- Clamps a round body, 27 mm across, into a half-round seat. A drone has four of them on two pumps and one on a gas regulator.
- Datum: the body's axis. The seat's flat faces lie level with it, 40 mm apart over their outer edges.
- The seat has 1.7 mm pilot holes, 9 mm deep, 16.5 mm to either side of the axis.
- Under a pump each seat is 13 mm long; an upright nozzle stands just behind the front one.
- Heaviest duty: the regulator stands upright on the deck with its cartridge, about 1.2 N, and must not rock or lift. Rotors shake it.
- 10 a year, for outdoor use.

The clamp has to press on the body before it meets the seat. So its feet stop 0.8 mm short of the seat's faces, and the screws close on the body alone.

It is an arch 40 mm wide and 17 mm high over the axis, with 3.5 mm of material at the crown. A length of 8.5 mm stays on the seat and clear of the nozzle.

Tightening bends the arch. I print it in ASA lying on its side, so that the layers run round the arch and the pull never tries to part them.

Screw heads sink 8 mm into 4.6 mm counterbores. A 2.2 x 16 mm screw then reaches 7 mm below the axis, inside the 9 mm pilot. About 8 mm of plastic stays under each head, and 1.2 mm outside the counterbore.

CAD program (CadQuery, mm):

```python
"""Bridge."""

import cadquery as cq

SIDES = (1, -1)
ST22_CLEAR = 2.6
ST22_HEAD_ROOM = 4.6
PUMP_D = 27
CRADLE_W = 40
BRIDGE_T, BRIDGE_H, BRIDGE_GAP, BRIDGE_HOLES, BRIDGE_SINK = 8.5, 17, 0.8, 33, 8

pump = cq.Workplane("XZ").circle(PUMP_D / 2).extrude(BRIDGE_T, both=True)

bridge = (
    cq.Workplane("XY", origin=(0, 0, BRIDGE_GAP))
    .box(CRADLE_W, BRIDGE_T, BRIDGE_H - BRIDGE_GAP, centered=(True, True, False))
    .cut(pump)
    .faces(">Z")
    .workplane(origin=(0, 0, BRIDGE_H))
    .pushPoints([(s * BRIDGE_HOLES / 2, 0) for s in SIDES])
    .cboreHole(ST22_CLEAR, ST22_HEAD_ROOM, BRIDGE_SINK)
)

result = bridge
```
